On an automated carrier each drive wheel hangs on an arm that swings a few degrees as the floor rises and falls. We need the pin it swings on.

- Two fixed lugs, each 12 mm thick with a 16 mm bore, stand 38 mm apart. Overall they measure 62 mm.
- Between them sits the arm, with two bronze bushes of 16.02 mm bore, each 12 mm long, with their middles 23 mm apart.
- Motion: 3 degrees up and 5 down, many times an hour, without regular greasing.
- Load: up to 1.2 kN radially. The wheel stands beside the arm and adds a tilting moment of 50 N m.
- A technician lying beside the vehicle must be able to take it out with hand tools, toward the wheel's side.
- Indoor floor dust.
- 160 a year.

Strength is not what decides here. The tilting moment puts 50 / 0.05 = 1.0 kN on each lug, and the radial load adds 0.6 kN. Each lug's middle lies 13.5 mm from a bush's, so the pin bends with 1,600 x 13.5 / 399 = 54 MPa. What matters is a surface that bronze does not wear, so the pin is turned from 42CrMo4.

Its diameter is 15.96 mm, which slides through the lugs and leaves it free to turn in the bushes. With a plain shank, though, nothing would keep it from turning in the lugs instead. The tilting moment puts 50 / 0.023 = 2.2 kN on each bush, so at full load the bushes press on the pin with 2.8 + 1.6 = 4.4 kN and the lugs with only 1.6 + 0.4 = 2.0 kN. At equal friction it would therefore swing with the arm and wear the lugs' bores. So the shank has a flat 8 mm long and 1 mm deep, with its middle 6 mm from the head, and an M6 x 10 set screw in the outer lug presses on this flat from below. The lug's designer is asked for the thread: M6 from the underside into the bore, through 10 mm of steel, in the middle of the lug's thickness. The pin goes in with its flat down, and the screw with medium-strength thread locker, so that the swinging doesn't loosen it. A head of 22 x 4 mm stops it at the outer lug. The shank is 68 mm long, 6 mm more than the lugs measure, and that end has a groove of 12 mm diameter for a standard snap-on clip. The groove starts 0.8 mm beyond the lug, so the clip goes on without force. With the clip off and the set screw backed out, the pin draws out toward the wheel. Chamfers of 1 mm lead it through four bores in a row.

The model, in FreeCAD:

```python
"""Pivot pin."""

import FreeCAD as App
import Part
from FreeCAD import Vector

THICK_PLATE = 12
ARM_IN = 153
ARM_T = 35
ARM_OUT = ARM_IN + ARM_T
PIN_D = 16
BUSH_FLANGE = 1
LUG_PLAY = 0.5
LUG_XS = (ARM_IN - BUSH_FLANGE - LUG_PLAY - THICK_PLATE, ARM_OUT + BUSH_FLANGE + LUG_PLAY)

PIN_GRIP = LUG_XS[1] + THICK_PLATE - LUG_XS[0]
PIN_GROOVE = (12, -PIN_GRIP - 2.15, -PIN_GRIP - 0.8)  # DIN 6799 clip 12
PIN_FLAT = (8, 1, -THICK_PLATE / 2)  # length, depth and middle; the outer lug's set screw presses on it

radius = (PIN_D - 0.04) / 2
head_radius = 22 / 2
head_height = 4
edge = 1
bottom = -PIN_GRIP - 6
d, low, high = PIN_GROOVE

# (radius, z) of the half section, revolved about z
half_section = [
    (0, bottom),
    (radius - edge, bottom),
    (radius, bottom + edge),
    (radius, low),
    (d / 2, low),
    (d / 2, high),
    (radius, high),
    (radius, 0),
    (head_radius - edge, 0),
    (head_radius, edge),
    (head_radius, head_height - edge),
    (head_radius - edge, head_height),
    (0, head_height),
]
points = [Vector(r, 0, z) for r, z in half_section]
profile = Part.Face(Part.makePolygon(points + points[:1]))
pin = profile.revolve(Vector(0, 0, 0), Vector(0, 0, 1), 360)

length, depth, middle = PIN_FLAT
flat = Part.makeBox(PIN_D, PIN_D, length, Vector(radius - depth, -PIN_D / 2, middle - length / 2))

result = pin.cut(flat)
Part.show(result)
```
